A quadcopter lands on two long skids, each carried at its middle. Design the bar inside the skid.

- The carrier clamps it in a round seat of 8 mm diameter and 44 mm length. An M2.5 screw crosses the seat's middle, within 20 degrees of level.
- On each side comes a foam sleeve, 118 mm long with a 7 mm bore, stretched on. Leave 1 mm between carrier and sleeve.
- A rubber cap closes each end. It has a 7.4 mm bore, 11 mm deep, and meets the sleeve.
- A level landing presses 22 N upward on each sleeve.
- The bar is the first thing to break in a bad landing, so it must be cheap to replace.
- Wet ground, low weight.
- 6,000 a year.

From the middle outward, half the length adds up to 22 mm of carrier, 1 mm of gap, 118 mm of sleeve and 11 mm of cap. That is 152 mm, so the bar is 304 mm long.

The sleeve's middle lies 60 mm beyond the carrier, and 22 N there gives 1.32 N m. An 8 x 6 mm tube has a section modulus of 34 mm³, so the stress is 38 MPa in a level landing. A solid rod would be stronger, but weigh more than twice as much. I take phenolic laminate tube, which does not rust and needs only sawing, facing and one drilled hole. A landing on the tip loads it far harder, and then it is replaced.

The 2.6 mm hole at the middle takes the carrier's screw, which stops the skid from sliding or turning. It runs nearly level, so it stays close to the neutral axis. Chamfers of 0.3 mm at the ends help sleeves and caps on.

CAD program (FreeCAD, mm):

```python
"""Skid tube. Drawn upright along z, with one end at z = 0 and its middle at z = 152; in use it lies level."""

import FreeCAD as App
import Part
from FreeCAD import Vector

TUBE_WALL, TUBE_CHAMFER = 1, 0.3
SKID_D, SKID_LENGTH = 8, 304
PIN_HOLE = 2.6
SKID_HOLES = [(SKID_LENGTH / 2, 0, PIN_HOLE)]
diameter = SKID_D
length = SKID_LENGTH
cross_holes = SKID_HOLES

piece = Part.makeCylinder(diameter / 2, length)
piece = piece.cut(Part.makeCylinder(diameter / 2 - TUBE_WALL, length))
piece = piece.makeChamfer(TUBE_CHAMFER, [e for e in piece.Edges if isinstance(e.Curve, Part.Circle)])
for at, direction, size in cross_holes:
    hole = Part.makeCylinder(size / 2, 2 * diameter, Vector(-diameter, 0, at), Vector(1, 0, 0))
    hole.rotate(Vector(0, 0, 0), Vector(0, 0, 1), direction)
    piece = piece.cut(hole)

result = piece
Part.show(result)
```
